- Body of a three-pole motor overload relay, 480 V between poles, 27 A, with hot heaters inside.
- Datum: x from the edge at the contactor, y from the middle pole, z from the mounting plate.
- Plate: M4 threads at (18, 36.4) and (6, −36.4), in collars 6 mm across. An M6 nut, 11 mm across, stands 2 mm proud of it at (45, −3).
- Poles at y = 0 and ±24. Bars 12 × 2.5 mm lie at z = 36.5, with heater screws at x = 7 and 43.
- Heater: 2 mm thick, centred at x = 21.5, foot at z = 8; it must stay 0.6 ± 0.1 mm from its bimetal (x = 17.5 to 31.5, foot at z = 2; 0.8 mm thick, from 0.6 to 1.4 mm on the +y side of its pole's middle).
- Slide across the poles: 1.5 mm thick, x = 30, z = 32.5 to 38, 3 mm travel; a leg at y = −33.5 to −29.5 reaches down to z = 19.
- Motor terminals: M4 anchors at x = 51; the middle one rises at x = 59 to z = 62, with wings 19.2 mm across at z = 50 to 57.
- Trip contact centred at (39, −51); its setting screw at x = 30, z = 25.5 is reached from outside.
- Compensator: a strip 12 mm wide at (30, −35.5), foot at z = 22.
- Reset stem: 9.5 × 1.5 mm at (47.75, −40), foot at z = 40, pushed in by 3.6 mm; its spring below is 4.5 mm across and 16 mm long. The trip lever, at x = 39, and the compensator go in with it.
- Guard over the middle terminal's riser: slides in from the plate's side, with tongues at x = 60.6 to 62.8, 21.4 mm across and up to z = 34.
- Covers seat at z = 56, with 3.5 mm tapping screws at (34, 36.4), (17, −12), (16.5, −38.5) and (58, −38.5).
- 3,000 a year.

Heat and voltage rule out a soft plastic: the heaters' position sets the trip point, so the body must not creep. I compression-mould it in BMC, with wells and channels that open along z at 0.5° draft.

Each pole has a well 16 mm wide, which leaves 8 mm of wall to the next. Cheeks stand 0.1 mm off each side of the bars and key them, and a notch low in the well takes the heater's foot. Together they place the heater, but not the bimetal. The bimetal stands in a slot in the well's floor, 4 mm deep and with 0.05 mm a side for cement. Loose, it could lean 0.8 mm at its tip and touch the heater, so it is cemented in while a gauge holds its tip. As drawn, the gap still misses its ± 0.1 mm: with their draft the cheeks stand 0.12 mm off the heater, before any error in the bimetal. The play at cheeks and notch must come down to 0.05 mm a side; the heater is then at most 0.07 mm out, which leaves 0.03 mm for the gauge.

Cable pull goes into the anchors, so the shelf there is 11 mm thick and a buttress runs down to the mounting plane. A tower carries the raised middle terminal. The trip contact has a block of its own at the side. The walls are slotted from the top for the slide. Only the 3 mm hole for the setting key runs across the mould, and it is drilled.

The part in CadQuery (millimetres):

```python
"""Relay base. Its edge at the contactor is at x = 41 and its mounting plane at z = 2, so x and z here are 41 and 2 more than in the brief."""

import math
import cadquery as cq

SHEET, THIN = 2, 1.5  # thickness of the mounting plate; of the slide and the reset stem
DRAFT = 0.5
SLOPE = math.tan(math.radians(DRAFT))
PLAY = 0.2
BOND = 0.05
CLEAR = {2.9: 3.2, 3: 3.4, 3.5: 3.8, 4: 4.5, 5: 5.5, 6: 6.6}  # clearance holes
PILOT, PILOT_DEPTH = {2.9: 2.3, 3.5: 2.8}, 8  # holes for tapping screws
COLLAR_H = {3: 1, 4: 1.5, 5: 1.8}  # tapped collars drawn out of the sheet
CLINCH_NUT = {4: (7.9, 2), 6: (11, 4)}
STAB_AT = (212, 70)
STAB_SCREWS = [(-85, -9), (85, -9)]
STAB_NUTS = [(STAB_AT[0] - x, STAB_AT[1] + y) for x, y in STAB_SCREWS]
SPRING_WASHER = (4.3, 9, 0.5)  # DIN 137, pressed flat
STARTER_AT = (211, 64)
STARTER_HALF, PHASE_PITCH = 41, 24
PHASES_Y = (PHASE_PITCH, 0, -PHASE_PITCH)
BLOCK_HALF = 40
WELL_FLOOR, WELL_HALF, CHANNEL_HALF, SHELF_Z = 8, 19, 8, 36
BAR_W = 12
BAR_T = 2.5
BAR_FIX = 24
BAR_SCREW = 34
CARRIER_HALF = 5
RELAY_X, RELAY_TOP, RELAY_LID, RELAY_TOWER = (41, 106), 58, 66, 78
RELAY_SHELF, RELAY_WELL, RELAY_SCREWS = SHELF_Z + BAR_T, (54, 78), [(59, 36.4), (47, -36.4)]
LID_SCREWS = [(75, 36.4), (58, -PHASE_PITCH / 2)]
TRIP_LID_SCREWS = [(57.5, -38.5), (99, -38.5)]
HEATER_SCREWS = (48, 84)
HEATER_T = 2
HEATER_GAP = 0.6
FEELER_X, FEELER_Y, FEELER_T, FEELER_Z = (58.5, 72.5), 0.6, 0.8, (4, 37)  # the relay's bimetals bend toward the trip lever, 0.02 a kelvin, and trip it 60 K above the air
HEATER_Y = FEELER_Y + FEELER_T + HEATER_GAP + HEATER_T / 2
KEY_PLAY, KEY_TOP = 0.1, 43.5  # cheeks key each heater and the two bars under it, and a notch takes its foot
HEATER_NOTCH_X, HEATER_NOTCH_Z = 57.5, (9.5, 12.5, 14)  # the notch's reach; its floor, lead-in and top
MOTOR_FIX = 92
RAISED_SCREW = 109
SHELF_UNDER, BUTTRESS_X = RELAY_SHELF - 11, 99  # each motor terminal is bolted through the shelf from behind, and lies on a buttress
RISER_X, RISER_WING, RISER_WING_Z = 100, 9.6, (52, 59)  # the raised terminal's wings stand in grooves of the tower
BAY_X = 95.5
BAY_HALF = 9.5
RELAY_ROOF = 4.5
RISER_GUARD_X = (102, 107)
RISER_GUARD_Z = (36, 45, 53.5, 60)
RISER_TONGUE = 1.8
SLIDE_X = 71
SLIDE_Z = (34.5, 40)
SLIDE_LEG = (4, 21)
TRIP_X, TRIP_Y, TRIP_HALF, TRIP_BOTTOM, TRIP_BACK = 80, -51, 6.75, -60, 17
TRIP_DROP = 3
RELATCH = 3.6
HOLDER_Z = (28.5, 44)
LEVER_Z = 57.5
LEVER_EYE = 4.5
BALANCE_Y, BALANCE_W, BALANCE_Z, BALANCE_ROOM = -35.5, 12, (24, 55.5), (-42.3, -34.6)  # the compensator bends with the air as the bimetals do
SETTING_Z = 27.5
RESET_SPRING = dict(outer=4.5, wire=0.45, fitted=16, free=25, coils=16)
BUTTON_Z = (85, 99)
STEM_AT, STEM_W, STEM_Z = (88.75, -40), 9.5, (42, BUTTON_Z[1] - 4)


def rect(u0, u1, v0, v1, radius=0):
    sketch = cq.Sketch().rect(abs(u1 - u0), abs(v1 - v0))
    if radius:
        sketch = sketch.vertices().fillet(radius)
    return cq.Workplane("XY", origin=((u0 + u1) / 2, (v0 + v1) / 2, 0)).placeSketch(sketch)


def discs(d, *centres):
    return cq.Workplane("XY").pushPoints(list(centres)).circle(d / 2)


def prism(profile, start, end, draft=DRAFT):
    """Extrudes a profile between two heights; draft narrows it toward the end."""
    solid = profile.extrude(abs(end - start), taper=draft)
    if end < start:
        solid = solid.mirror("XY")
    return solid.translate((0, 0, start))


def heater_notch(y):
    (floor, lead, top), half = HEATER_NOTCH_Z, HEATER_T / 2 + KEY_PLAY
    foot = half - (lead - floor) * SLOPE
    return (
        cq.Workplane("YZ", origin=(RELAY_WELL[0] + 0.5, y + HEATER_Y, 0))
        .polyline([(-foot, floor), (foot, floor), (half, lead), (half + 0.8, top), (-half - 0.8, top), (-half, lead)])
        .close()
        .extrude(HEATER_NOTCH_X - RELAY_WELL[0] - 0.5)
    )


def riser_grooves():
    bottom = RISER_WING_Z[0] - PLAY
    length, width = BAR_T + 2 * KEY_PLAY, 2 * (RISER_WING + KEY_PLAY)
    growth = 2 * (RELAY_TOWER - bottom) * SLOPE
    return (
        cq.Workplane("XY", origin=(RISER_X, 0, bottom))
        .rect(length, width)
        .workplane(offset=RELAY_TOWER - bottom)
        .rect(length + growth, width + growth)
        .loft()
    )


(left, right), wide = RELAY_X, CHANNEL_HALF + 0.5
roof, floor, guide, key = STARTER_HALF - RELAY_ROOF, HOLDER_Z[0] - TRIP_DROP, THIN / 2 + PLAY, BAR_W / 2 + KEY_PLAY

# the block of the three poles, the trip contact's block, and the tower of the middle motor terminal
base = prism(rect(left, right, -STARTER_HALF, STARTER_HALF, 1.5), RELAY_TOP, SHEET)
base = base.union(prism(rect(left, TRIP_X + BLOCK_HALF, TRIP_BOTTOM, 3 - STARTER_HALF, 1.5), RELAY_TOP, TRIP_BACK))
for top in (RELAY_SHELF, RELAY_TOWER):
    base = base.union(prism(rect(RELAY_WELL[1] + 2, RAISED_SCREW + 5, -PHASE_PITCH / 2, PHASE_PITCH / 2), RELAY_TOP, top))
for span in ((left, RELAY_WELL[0] - 1.5), (RELAY_WELL[1] + 2, right)):
    base = base.union(prism(rect(*span, roof, STARTER_HALF, 1.5), RELAY_TOP, RELAY_LID))
base = (
    base
    .cut(prism(rect(RELAY_WELL[1] + 2, right + 1, PHASE_PITCH, roof), RELAY_TOP, RELAY_SHELF))
    .cut(prism(rect(BAY_X + 1, right + 1, PHASE_PITCH, roof + 0.5), SHEET, RELAY_SHELF))
)

for y in PHASES_Y:
    base = (
        base
        .cut(prism(rect(left - 1, RAISED_SCREW + 6, y - wide, y + wide), RELAY_TOWER, RELAY_SHELF))
        .cut(prism(rect(*RELAY_WELL, y - CHANNEL_HALF, y + CHANNEL_HALF), RELAY_SHELF, WELL_FLOOR))
        .cut(prism(rect(BAY_X, RAISED_SCREW + 6, y - BAY_HALF, y + BAY_HALF), SHEET, RELAY_SHELF))
        .union(prism(rect(MOTOR_FIX, BUTTRESS_X, y - BAR_W / 2 - 0.5, y + BAR_W / 2 + 0.5, 1), RELAY_SHELF, SHEET))
    )
    for way in (-1, 1):
        for span in ((left + 2, RELAY_WELL[0] - 1.5), (RELAY_WELL[1] + 1.5, BAY_X)):
            base = base.union(prism(rect(*span, y + way * key, y + way * (wide + 0.5)), RELAY_SHELF, KEY_TOP))
    base = (
        base
        .union(prism(rect(RELAY_WELL[0] - 1, HEATER_NOTCH_X, y + HEATER_Y - 3.5, y + CHANNEL_HALF + 1), WELL_FLOOR, HEATER_NOTCH_Z[2]))
        .cut(heater_notch(y))
        .cut(prism(rect(FEELER_X[0] - BOND, FEELER_X[1] + BOND, y + FEELER_Y - BOND, y + FEELER_Y + FEELER_T + BOND), FEELER_Z[0], WELL_FLOOR, draft=0))
    )
    for span in ((left + 3, RELAY_WELL[0] - 2.5), (RELAY_WELL[1] + 2.5, BAY_X - 3)):
        base = base.cut(prism(rect(*span, y - CHANNEL_HALF, y + CHANNEL_HALF, 2), SHEET, SHELF_UNDER))
    base = (
        base
        .cut(prism(discs(CLEAR[5], *[(x, y) for x in HEATER_SCREWS]), RELAY_SHELF, RELAY_SHELF - 8))
        .cut(prism(discs(SPRING_WASHER[1] + 1, (MOTOR_FIX, y)), SHEET, SHELF_UNDER))
        .cut(prism(discs(CLEAR[4], (MOTOR_FIX, y)), SHELF_UNDER, RELAY_SHELF))
    )

stab_nut = (STAB_NUTS[0][0] - STARTER_AT[0], STAB_NUTS[0][1] - STARTER_AT[1])
tongue_x, tongue_half = RISER_GUARD_X[0], BAY_HALF + 1.2 + 0.05
base = (
    base
    .cut(riser_grooves())
    .cut(prism(discs(CLINCH_NUT[6][0] + 2.5, stab_nut), SHEET, CLINCH_NUT[6][1] + 1))
    .cut(prism(rect(tongue_x - 0.4 - 0.05, tongue_x + RISER_TONGUE + 0.05, -tongue_half, tongue_half), SHEET, RISER_GUARD_Z[0]))
)

# the slide's way through the walls
base = (
    base
    .cut(prism(rect(SLIDE_X - 2.2, SLIDE_X + 2.2, -PHASE_PITCH, PHASE_PITCH), RELAY_TOP, SLIDE_Z[1]))
    .cut(prism(rect(SLIDE_X - guide, SLIDE_X + guide, -PHASE_PITCH, PHASE_PITCH), SLIDE_Z[1], SLIDE_Z[0]))
    .cut(prism(rect(SLIDE_X - 2.2, SLIDE_X + 2.2, BALANCE_Y, -PHASE_PITCH), RELAY_TOP, SLIDE_LEG[1] - 0.5))
)

# trip contact
holder_guides = (
    cq.Workplane("XY", origin=(TRIP_X, TRIP_Y, 0))
    .rarray(2 * (CARRIER_HALF + PLAY + 1.2), 2 * (TRIP_HALF - 0.6), 2, 2)
    .rect(2.4, 2.2)
)
base = (
    base
    .cut(prism(rect(TRIP_X - BLOCK_HALF - 1, TRIP_X + BLOCK_HALF + 1, TRIP_Y - TRIP_HALF, TRIP_Y + TRIP_HALF), RELAY_TOP, SHELF_Z))
    .cut(prism(rect(TRIP_X - WELL_HALF, TRIP_X + WELL_HALF, TRIP_Y + 0.2 - TRIP_HALF, TRIP_Y + TRIP_HALF - 0.2), SHELF_Z, floor))
    .union(prism(holder_guides, floor, HOLDER_Z[1]))
    .cut(prism(discs(PILOT[2.9], (TRIP_X - BAR_FIX, TRIP_Y), (TRIP_X + BAR_FIX, TRIP_Y)), SHELF_Z, SHELF_Z - PILOT_DEPTH, draft=0))
    .cut(prism(discs(CLEAR[5], (TRIP_X - BAR_SCREW, TRIP_Y), (TRIP_X + BAR_SCREW, TRIP_Y)), SHELF_Z, SHELF_Z - PILOT_DEPTH))
)

# rooms of the compensator, the lever, and the stem with its spring
stem_x, stem_y = STEM_AT
compensator_room = rect(SLIDE_X - BALANCE_W / 2 - 1.5, SLIDE_X + BALANCE_W / 2 + 1.5, *BALANCE_ROOM)
lever_room = rect(TRIP_X - 2.6, stem_x - STEM_W / 2 + 0.4, TRIP_Y - TRIP_HALF + 0.6, BALANCE_ROOM[1] - 0.4)
stem_room = rect(stem_x - STEM_W / 2 - 0.3, stem_x + STEM_W / 2 + 0.3, stem_y - THIN / 2 - 0.3, stem_y + THIN / 2 + 0.3)
base = (
    base
    .cut(prism(compensator_room, RELAY_TOP, BALANCE_Z[0] - RELATCH - 1.5))
    .cut(prism(lever_room, RELAY_TOP, LEVER_Z - LEVER_EYE - RELATCH - 2))
    .cut(prism(stem_room, RELAY_TOP, STEM_Z[0] - RELATCH))
    .cut(prism(discs(RESET_SPRING["outer"] + 0.9, STEM_AT), RELAY_TOP, STEM_Z[0] - RESET_SPRING["fitted"]))
    .cut(prism(discs(PILOT[3.5], *LID_SCREWS, *TRIP_LID_SCREWS), RELAY_TOP, RELAY_TOP - PILOT_DEPTH - 1.5))
)

# tie holes, located by the starter plate's collars
base = (
    base
    .cut(prism(discs(5.4, *RELAY_SCREWS), RELAY_TOP, SHEET))
    .cut(prism(discs(4 + SHEET + PLAY, *RELAY_SCREWS), SHEET, SHEET + COLLAR_H[4] + 0.5, draft=0))
)

# for the calibrating key
key_hole = (
    cq.Workplane("XZ", origin=(SLIDE_X, TRIP_BOTTOM, SETTING_Z))
    .circle(3 / 2)
    .extrude(-(BALANCE_ROOM[0] + 2 - TRIP_BOTTOM))
)
result = base.cut(key_hole)
```
